- Needed: 400,000 a year, for toy rotors that turn at up to 12,500 rpm.
- Job: takes the drive from a pinion at 2.5:1 and rests on a bush when the rotor is not lifting.
- Datum: top face of the bush (bore 1.5, outside 3), z up.
- Pinion: PA6, 12 teeth, module 0.3, 20°, shifted +0.3, 4.38 over its tips, at 6.4 centres, from z −1.4 to 3.4.
- Shaft: 1.46 journal up to a shoulder at z 0.3, then a 1.2 straight knurl.
- A fixed tube, 4.8 across, ends at z −0.1. A guard wall stands at radius 5.5.
- The propeller's hub begins at z 2.9.
- Torque: 2.7 mN m at full throttle, 7.5 blocked. Pushing the propeller on loads the shaft downward with about 30 N, which must not shift the gear.
- No lubrication in service.

The ratio and a 12-tooth pinion give 30 teeth, 9.6 mm over the tips, which clears the guard by 0.7 mm. Acetal runs dry against PA6 and moulds accurately at this size. Teeth are thinned by 0.04 mm for backlash.

A 2 mm face is enough. Blocked, the tooth force is 7.5 / 4.5 = 1.7 N. On a tooth 0.7 mm high and 0.51 mm thick at its root, that is 6 × 1.7 × 0.7 / (2 × 0.51²) = 14 MPa.

A small hub, 0.4 mm high, is the thrust face, so the teeth run clear of the fixed tube. A counterbore in it lets the journal enter 0.3 mm, and the gear stops on the shoulder. Above that the 1.11 mm bore grips the knurl for about 2 mm. I estimate 120 N of hold, four times the propeller's push, to be tested.

The moulding gate sits in a well 0.5 mm deep in the top face, so its stub cannot touch the hub above.

The model, in build123d:

```python
"""Gear. Here z = 0 is the underside of the teeth, 0.4 above the top face of the bush."""

import math
from functools import cache
from build123d import *

MODULE = 0.3
GEAR_TEETH = 30
BACKLASH = 0.04
GEAR_FACE = 2
GEAR_HUB_D = 3
GEAR_HUB_L = 0.4
GEAR_GATE_R, GATE_WELL_D, GATE_WELL_DEPTH = 1.6, 1.1, 0.5  # the gear's gate is sunk in a well; the propeller's stands in the gap over the gear
SHAFT_D = 1.46
GEAR_SEAT = 0.3  # the journal ends so far inside the gear's hub, which stops on its shoulder and so sets the end play
HUB_BORE = 1.11


def turned(profile, x=0, y=0):
    """A polygon in r and z, revolved about the upright through x, y."""
    return Pos(x, y) * Solid.revolve(Face(Wire.make_polygon([(r, 0, z) for r, z in profile])), 360, Axis.Z)


def cone(x, y, d0, z0, d1, z1):
    return turned([(0, z0), (d0 / 2, z0), (d1 / 2, z1), (0, z1)], x, y)


def wheel_outline(teeth, shift=0):
    """Involute teeth; one points along +x."""
    pitch = MODULE * teeth / 2
    base, tip, root = pitch * math.cos(math.radians(20)), pitch + MODULE * (1 + shift), pitch - MODULE * (1.35 - shift)
    involute = lambda r: math.tan(a := math.acos(min(base / r, 1))) - a
    thickness = MODULE * (math.pi / 2 + 2 * shift * math.tan(math.radians(20))) - BACKLASH
    half = lambda r: thickness / (2 * pitch) + involute(pitch) - involute(r)
    spot = lambda r, a: (r * math.cos(a), r * math.sin(a))
    radii = [root + (tip - root) * k / 5 for k in range(6)]
    with BuildSketch() as outline:
        with BuildLine():
            for k in range(teeth):
                a, step = 2 * math.pi * k / teeth, 2 * math.pi / teeth
                for side in (-1, 1):
                    Spline(*[spot(r, a + side * half(r)) for r in radii])
                ThreePointArc(spot(tip, a - half(tip)), spot(tip, a), spot(tip, a + half(tip)))
                ThreePointArc(spot(root, a + half(root)), spot(root, a + step / 2), spot(root, a + step - half(root)))
        make_face()
    return outline.sketch


@cache
def make_gear():
    with BuildPart() as gear:
        extrude(wheel_outline(GEAR_TEETH), amount=GEAR_FACE, dir=(0, 0, 1))
        add(cone(0, 0, GEAR_HUB_D - 0.4, -GEAR_HUB_L, GEAR_HUB_D, 0))  # thrust face
        add(cone(0, 0, SHAFT_D + 0.2, -GEAR_HUB_L, SHAFT_D + 0.1, GEAR_SEAT - GEAR_HUB_L), mode=Mode.SUBTRACT)
        Hole(HUB_BORE / 2)
        with Locations((GEAR_GATE_R, 0, GEAR_FACE)):
            Hole(GATE_WELL_D / 2, GATE_WELL_DEPTH)
    return gear.part


result = make_gear()
```
